The dust strip of a linear axis has to rise over the moving carriage. Rollers in the carriage carry it.

- Each turns on a fixed stainless axle, 6 mm in diameter.
- Its pocket is 19 mm long along the axle and 18 mm across. The pocket's floor is 7 mm below the axle's centre.
- The carriage's top is 3 mm above the axle's centre, and the strip must clear it by at least 2 mm. A cover lies 13 mm above the centre.
- The strip is 0.15 mm spring steel and presses with up to 5 N. It must not be scratched.
- Carriage speed is 155 mm/s, two shifts a day. Nobody will oil the roller, and fine metal dust gets in.
- Make 1,200 a year.

Running dry on steel without scratching a thin strip points to acetal. The roller is then its own bearing, with no bush to buy.

A 12 mm diameter carries the strip 6 mm above the axle's centre. That is 3 mm over the carriage, and the roller still clears the pocket's floor by 1 mm. The length of 18 mm leaves 0.5 mm at each end, so the pocket keeps the roller in place and no clips are needed.

The bore is 6.1 mm, 0.1 over the axle. At 155 mm/s the roller makes 155 / (π × 12) = 4.1 turns a second. Pressure in the bore is 5 / (6 × 18) = 0.05 MPa, very low for acetal.

It is a plain ring, turned from rod and parted off. Chamfers of 0.3 mm keep sharp edges off the strip.

CAD program (build123d, mm):

```python
"""Lift roller."""

from build123d import *

LIFT_D = 12
LIFT_L = 18
AXLE_D = 6
ROLLER_PLAY = 0.1


def outline(corners, plane=Plane.XY):
    """A sketch through corners (u, v) or (u, v, radius)."""
    with BuildSketch(plane) as sketch:
        Polygon(*[c[:2] for c in corners], align=None)
        for radius in sorted({c[2] for c in corners if len(c) > 2}):
            spots = [Vector(c[:2]) for c in corners if c[2:] == (radius,)]
            fillet([v for v in sketch.vertices() if any((Vector(v) - p).length < 1e-4 for p in spots)], radius)
    return sketch.sketch


def turned(profile):
    """Revolves corners (radius, z) about the z axis."""
    revolve(outline(profile, Plane.XZ), Axis.Z)


def bush(bore, outside, length, edge):
    """The corners of a ring with four chamfers."""
    a, b = bore / 2, outside / 2
    return [(a, edge), (a + edge, 0), (b - edge, 0), (b, edge), (b, length - edge), (b - edge, length), (a + edge, length), (a, length - edge)]


with BuildPart() as roller:
    turned(bush(AXLE_D + ROLLER_PLAY, LIFT_D, LIFT_L, 0.3))

result = roller.part
```
